Each end of a busway's fire barrier needs a wall that also serves as the floor for 10 mm or more of sealant. Measured from the section's axis, the opening is 131 x 151 mm. A busbar core passes through its middle, 31 mm across the short way and 62.5 mm the long way, with 4.75 mm corner radii. Two steel plates, 3 mm thick and 104 mm wide, also pass through, centred 44 mm either side of the axis and parallel to the 151 mm sides. All of these are in place before the wall goes in, from the two open long-way ends. There are 29 mm of depth for wall and sealant together. The other barrier walls are 18 mm thick; the fire is at 950 °C and there is no load. Supply 6,000 pieces a year.

Since the core and plates are already there, the wall has to be split. I split it across the middle, so two identical halves slide in from opposite sides, each 130 x 75 mm with 0.5 mm of play to the shell.

Ceramic fibre board stands the fire and carries no load here, so its softness doesn't matter. I use the same 18 mm as the other walls, which saves a second stock size and leaves 11 mm for the sealant.

All the cut-outs open on the split edge. The middle notch is 32 mm wide and 31.75 mm deep, 0.5 mm clear of the core, with its corners rounded to match. Two slots 5 mm wide give each 3 mm plate 1 mm on both faces, so the board isn't torn as it slides in. Their round ends lie beyond the plates' edges and suit a router cutter. The gaps are small enough for a stiff sealant to bridge.

CAD program (OpenSCAD, mm):

```openscad
// Spacer. Half the barrier's end wall and the floor of the seal. It slides in round the collar and both guards.

$fn = 96;

SHEET = 2;  // shell and casing
BAR_T = 4;
BAR_W = 55;
BAR_EDGE_R = 1;
WRAP = 1.25;  // ten layers of mica tape all the way between the bare tips
BINDING = 0.5;  // glass tape, wound to a gauge
COLLAR = 2;  // what the binding's collars stand above it
STACK_PITCH = BAR_T + 2 * WRAP;
STACK_X = 2 * STACK_PITCH + BINDING;
STACK_Y = BAR_W / 2 + WRAP + BINDING;
STACK_R = BAR_EDGE_R + WRAP + BINDING;
SHELL_D = 155;
WEB_X = 67.5;
ROOM_X = WEB_X - SHEET;  // inside the shell
ROOM_Y = SHELL_D / 2 - SHEET;
PLAY = 0.5;  // of the casing over the stack's edges and to each collar, and round the spacers
GUARD_T = 3;
GUARD_GAP = 85;
GUARD_W = 104;
BOARD_T = 18;  // boards and spacers
BOARD_PLAY = 1;  // at each edge of a board; the joints are pointed with fibre mastic

module stack_section(skin = 0) {
    offset(r = STACK_R + skin)
        square([2 * (STACK_X - STACK_R), 2 * (STACK_Y - STACK_R)], center = true);
}

module guard_slot() {
    hull()
        for (y = [-GUARD_W / 2, GUARD_W / 2])
            translate([0, y])
                circle(d = GUARD_T + 2 * BOARD_PLAY);
}

module spacer() {
    linear_extrude(height = BOARD_T)
        difference() {
            translate([-(ROOM_X - PLAY), 0])
                square([2 * (ROOM_X - PLAY), ROOM_Y - PLAY]);
            stack_section(COLLAR + PLAY);
            for (side = [-1, 1])
                translate([side * (GUARD_GAP + GUARD_T) / 2, 0])
                    guard_slot();
        }
}

spacer();
```
